This part is the air tunnel through a sealed turret base. It carries wet, salty air past the electronics, takes their heat and keeps the two apart.

Measure from the inlet end, on the tunnel's axis. The inlet enters a 58 mm bore, whose axis lies 5.5 mm higher, for the first 6.5 mm. A 60 mm fan blows into it, and its spare lead needs room there. The outlet end enters a 44 mm socket that runs from 72.5 to 79 mm and brings its own O-ring; an M3 tie on the axis pulls the two together. An M5 × 0.5 sealed socket for the fan's lead passes from air to dry side, 27 mm above the axis.

A 15 W computer and a power board sit on opposite sides, with M2.5 screws at 29 and 67 mm, 19 mm above and below the axis. A servo board hangs underneath, at 35 and 61 mm, 19 mm either side. Mounting faces lie at most 25 mm from the axis. Yearly need: 100.

The tunnel has to be tight, conduct heat and offer flat faces for three boards. One block of 6061-T6, milled and drilled, does all that without a seam along the tunnel.

The body is 46 mm square. Its airways are 36 holes of 5 mm at 5.9 mm pitch, 61 mm long: 36 × π × 5 × 61 = 34,500 mm² of wall. At 19 W/m²K, 15 W raises the metal 23 K over the air. The honeycomb leaves its centre undrilled for the tie's thread, and the board screws enter near the corners, outside the airways.

The inlet is a round nose, set 5.5 mm high, with a groove for a 1.5 mm O-ring. It is hollowed to 52 mm across and 17 mm deep, which spreads the air over all the holes and takes the fan's lead. The 3 mm floor beside the block carries the M5 socket. At the outlet a 43.8 mm spigot, 6 mm long, has a tapered end that enters the O-ring without cutting it.

The part in CadQuery (millimetres):

```python
"""Heat sink. A drilled tunnel that carries the computer and two boards; its nose seals in the shell, behind the fan.
Origin on the tunnel's axis, at the nose's end"""

import math
import cadquery as cq

LEAD = 0.4  # lead-in chamfer
SPIGOT_LEAD = (1.2, 30)
ANODISE = 0.025  # half of it grows outward
FIT = 0.03  # a side, round a spigot that pilots, as coated
PLAY = FIT + ANODISE
GROOVE = {1: (1.3, 0.78), 1.2: (1.6, 0.95), 1.5: (2, 1.15)}  # cord: groove width, gland depth
PITCH = {1.6: 0.35, 2: 0.4, 2.5: 0.45, 3: 0.5, 4: 0.7, 6: 1}
PAD_Z = 55.5
FAN_SOCKET_Z = 77
FAN_SOCKET_THREAD = (5, 0.5)
INLET_R, INLET_SEAL, PLENUM_R, PLENUM_DEPTH = 29, 2, 26, 17
PLENUM_LEAD = 1
SINK_Y, SINK_W, SINK_Z, SINK_END, SINK_CORNER = -58, 46, 50, 14, 1
SINK_PILOT, SINK_NOSE, SINK_NOSE_R = 7, 20, 29.8
SINK_SPIGOT_R = 21.9
SINK_SPIGOT = 6
AIRWAY_D, AIRWAY_PITCH, AIRWAY_RINGS = 5, 5.9, 3
SIDE_SCREW_Y, UNDER_SCREW_Y, SINK_SCREW_OFFSET = (-29, 9), (-23, 3), 19
STANDOFF_STUD = 6


def rise(length, angle):
    """How far a lead-in's cone stands off its cylinder at the mouth."""
    return length * math.tan(math.radians(angle))


def gland(bore_r, z, cord):
    """The points of an O-ring groove that starts at z, in a spigot for that bore."""
    width, depth = GROOVE[cord]
    return [(bore_r - PLAY, z), (bore_r - depth, z), (bore_r - depth, z + width), (bore_r - PLAY, z + width)]


def tap_drill_depth(d, depth):
    return depth + 2.5 * PITCH[d]


def tapped(body, plane, points, d, depth):
    """Blind threads, with the drilled run-out under them."""
    return (
        body.copyWorkplane(cq.Workplane(plane))
        .pushPoints(points).hole(d, depth)
        .pushPoints(points).hole(d - PITCH[d], tap_drill_depth(d, depth))
    )


# Along the tunnel, then across it
SIDE_SCREWS = [(y, z * SINK_SCREW_OFFSET) for y in SIDE_SCREW_Y for z in (1, -1)]
UNDER_SCREWS = [(y, x * SINK_SCREW_OFFSET) for y in UNDER_SCREW_Y for x in (1, -1)]


def airways():
    """A honeycomb round the tie's thread."""
    n = AIRWAY_RINGS
    return [(AIRWAY_PITCH * (i + j / 2), AIRWAY_PITCH * j * math.sin(math.radians(60)))
            for j in range(-n, n + 1) for i in range(-n, n + 1) if abs(i + j) <= n and (i or j)]


length, pilot = SINK_END - SINK_Y, INLET_R - PLAY

nose = (
    cq.Workplane("XY", origin=(0, 0, PAD_Z - SINK_Z))
    .polyline([
        (PLENUM_R, PLENUM_LEAD), (PLENUM_R + PLENUM_LEAD, 0), (pilot - LEAD, 0), (pilot, LEAD),
        *gland(INLET_R, INLET_SEAL, 1.5), (pilot, SINK_PILOT),
        (SINK_NOSE_R, SINK_PILOT), (SINK_NOSE_R, SINK_NOSE), (0, SINK_NOSE), (0, PLENUM_DEPTH),
        (PLENUM_R, PLENUM_DEPTH),
    ])
    .close()
    .revolve(360, (0, 0, 0), (0, 1, 0))
)
block = (
    cq.Workplane("XZ", origin=(0, SINK_NOSE, 0))
    .rect(SINK_W, SINK_W)
    .extrude(SINK_NOSE - length)
    .edges("|Y").fillet(SINK_CORNER)
)
spigot = (
    cq.Workplane("XY", origin=(0, length, 0))
    .polyline([
        (0, 0), (SINK_SPIGOT_R, 0), (SINK_SPIGOT_R, SINK_SPIGOT - SPIGOT_LEAD[0]),
        (SINK_SPIGOT_R - rise(*SPIGOT_LEAD), SINK_SPIGOT), (0, SINK_SPIGOT),
    ])
    .close()
    .revolve(360, (0, 0, 0), (0, 1, 0))
)

sink = (
    nose.union(block).union(spigot)
    .copyWorkplane(cq.Workplane("XZ"))
    .pushPoints(airways())
    .hole(AIRWAY_D, length + SINK_SPIGOT)
    .copyWorkplane(cq.Workplane("XZ", origin=(0, PLENUM_DEPTH, 0)))
    .pushPoints([(0, FAN_SOCKET_Z - SINK_Z)])
    .hole(FAN_SOCKET_THREAD[0], SINK_NOSE - PLENUM_DEPTH)
)
sink = tapped(sink, cq.Plane((0, length + SINK_SPIGOT, 0), (1, 0, 0), (0, 1, 0)), [(0, 0)], 3, STANDOFF_STUD + 1.5)
for side in (1, -1):
    sink = tapped(sink, cq.Plane((side * SINK_W / 2, -SINK_Y, 0), (0, 1, 0), (side, 0, 0)), SIDE_SCREWS, 2.5, 5.2)
sink = tapped(sink, cq.Plane((0, -SINK_Y, -SINK_W / 2), (0, 1, 0), (0, 0, -1)), UNDER_SCREWS, 2.5, 5.2)

result = sink
```
